- Adds mass to a guided drop weight of about 220 kg; three lie on each side of its core. About 20 kg each, so that two people can handle one.
- Datum: the top of the striking plate under the weight, and the weight's centre line.
- Four M20 tie bolts pass through, at 185 either side of centre, 55 and 215 high.
- A pin with a 36 head stands 6 proud of the core's front cheek, on the centre line, 205 high; at the back its washer, 30 across, and its M10 bolt stand 9.7 proud. It must stay within reach.
- Each stack has 65 of depth over the striking plate.
- Fixed brackets pass at 260 either side; side play is 1. An arm crosses 310 above the datum.
- Repeated blows of up to 7.2 kJ. Eighteen a year.

Three plates in 65 mm of depth means 20 mm each. At 490 x 270 mm such a plate weighs 20.2 kg in S355, and steel plate is the cheapest mass that also takes bolts and blows.

The width leaves 15 mm to each bracket, 14 with the play taken up. The lower edge is straight and stands on the striking plate, so in a blow the ballast pushes there directly and the tie bolts mainly hold the stack together. Their 22 mm holes leave the play for that.

A 50 mm hole clears the pin's head and, at the back, its washer and bolt, so the first plate lies flat on the cheek, and the pin can be drawn without removing the stack. All six plates are alike and need only laser cutting. The 10 mm corner radii spare hands and paint.

The part in CadQuery (millimetres):

```python
"""Ballast plate, drawn flat: x from the weight's centre line, y upward. The brief's datum, the top of the striking plate, is at y = 325."""

import cadquery as cq

PLATE = 20  # thickness
COLUMN_Z = (140, 5585)
CRANE_BUFFER = (160, 160)
WEIGHT_HALF = 245
CATCH_Z = 530
ANVIL = (2 * WEIGHT_HALF, 190, 25)
WEIGHT_Z = (COLUMN_Z[0] + CRANE_BUFFER[1] + ANVIL[2], 595)
PIN_ACCESS = 50
TIE_BOLTS = [(x, z) for x in (-185, 185) for z in (380, 540)]

result = (
    cq.Workplane("XY", origin=(0, WEIGHT_Z[0], 0))
    .box(2 * WEIGHT_HALF, WEIGHT_Z[1] - WEIGHT_Z[0], PLATE, centered=(True, False, True))
    .edges("|Z")
    .fillet(10)
    .faces(">Z")
    .workplane(origin=(0, 0, 0))
    .pushPoints(TIE_BOLTS)
    .hole(22)
    .pushPoints([(0, CATCH_Z)])
    .hole(PIN_ACCESS)
)
```
